A camping cup of 40 mm radius is carried by two mirrored folding handles, and this is the front one. It turns in a bracket channel 39.5 mm tall that takes a 2.5 mm round, on a vertical line 38.85 mm behind the cup's axis and 13.87 mm in front of its middle plane. Swung out, the two handles stop against each other on that plane. Folded, it must lie round the cup inside 47.5 mm radius. From the channel's mid-height, the cup's collar ends 27 mm below and its rolled rim begins 24 mm above. Fingers need 25 mm clear behind the bracket's back, which is 40.6 mm from the cup's axis. The grip takes 5 N upward, and the handle must stay at any angle without a separate spring. We build 20,000 cups a year, with one of these on each.

An open frame bent from one length of 2.5 mm grade 2 titanium wire does this without a hinge pin. Its two ends, 20 mm long, point at each other inside the channel. They are bent 4° further than they sit, so they press on the channel and friction holds the angle.

The frame is 46.5 mm high overall, 0.75 mm short of the rim. The grip is 34 mm behind the hinge line, which leaves 31 mm for fingers. The arms step 12.6 mm sideways, so that the grip's surface lies on the middle plane and meets its partner. That step is a curve of 35 mm radius, which wraps the cup when the handle is folded and keeps the wire within about 43 mm radius.

With its sidestep, the grip is 36.3 mm from the hinge line. If one arm took the whole load, it would see 5 × 36.3 / 1.53 = 119 MPa. Springing an end back by 4° (0.07 rad) bends about 64 mm of wire, counted as 58 mm from the channel to the middle of the grip and a third of the end. That adds up to 105,000 × 0.07 × 1.25 / 64 = 144 MPa. Together they make 263 MPa, only just below the 275 MPa yield of grade 2. The two arms share the load about evenly, which makes it 60 + 144 = 204 MPa.

The part in CadQuery (millimetres):

```python
"""Front handle, drawn as it sits in the channel, without the extra 4 degrees of bend at its ends.

The origin is on the hinge line, 22 mm below the channel's mid-height; z points up and +x towards the cup.
"""

from math import sin, sqrt, tan

import cadquery as cq

POT_R = 40
WIRE_R, WIRE_BEND, ARM_R = 1.25, 2.5, 35
HANDLE_H = 44
REACH = 34
KNEE = 13
ARM_RISE = 3.5
STUB = 20
BACK_GAP = 0.1  # between the bracket's flat back and the cup
HINGE_X = WIRE_R - POT_R - BACK_GAP
HINGE_Y = sqrt((POT_R + WIRE_R) ** 2 - HINGE_X**2)


def handle_line(side):
    """Centre line of a handle about its hinge. The arms curve so that they wrap the cup when folded."""
    y = side * (WIRE_R - HINGE_Y)
    return [(0, 0, HANDLE_H - STUB, 0), (0, 0, HANDLE_H, WIRE_BEND), (-KNEE, y, HANDLE_H, ARM_R),
            (-REACH, y, HANDLE_H, WIRE_BEND), (-REACH, y, ARM_RISE, WIRE_BEND),
            (-KNEE, y, ARM_RISE / 2, ARM_R), (0, 0, 0, WIRE_BEND), (0, 0, STUB, 0)]


def bent(corners):
    """A line through corners; the last figure of each is its bend radius."""
    points = [cq.Vector(*c[:-1]) for c in corners]
    edges = []
    start = points[0]
    for before, corner, after, c in zip(points, points[1:], points[2:], corners[1:-1]):
        r = c[-1]
        back = (before - corner).normalized()
        ahead = (after - corner).normalized()
        half = back.getAngle(ahead) / 2
        setback = r / tan(half)
        bend_start = corner + back * setback
        bend_mid = corner + (back + ahead).normalized() * (r / sin(half) - r)
        bend_end = corner + ahead * setback
        edges.append(cq.Edge.makeLine(start, bend_start))
        edges.append(cq.Edge.makeThreePointArc(bend_start, bend_mid, bend_end))
        start = bend_end
    edges.append(cq.Edge.makeLine(start, points[-1]))
    return cq.Wire.assembleEdges(edges)


corners = handle_line(-1)
radius = WIRE_R

path = bent(corners)
result = cq.Workplane("XY", origin=corners[0][:-1]).circle(radius).sweep(path)
```
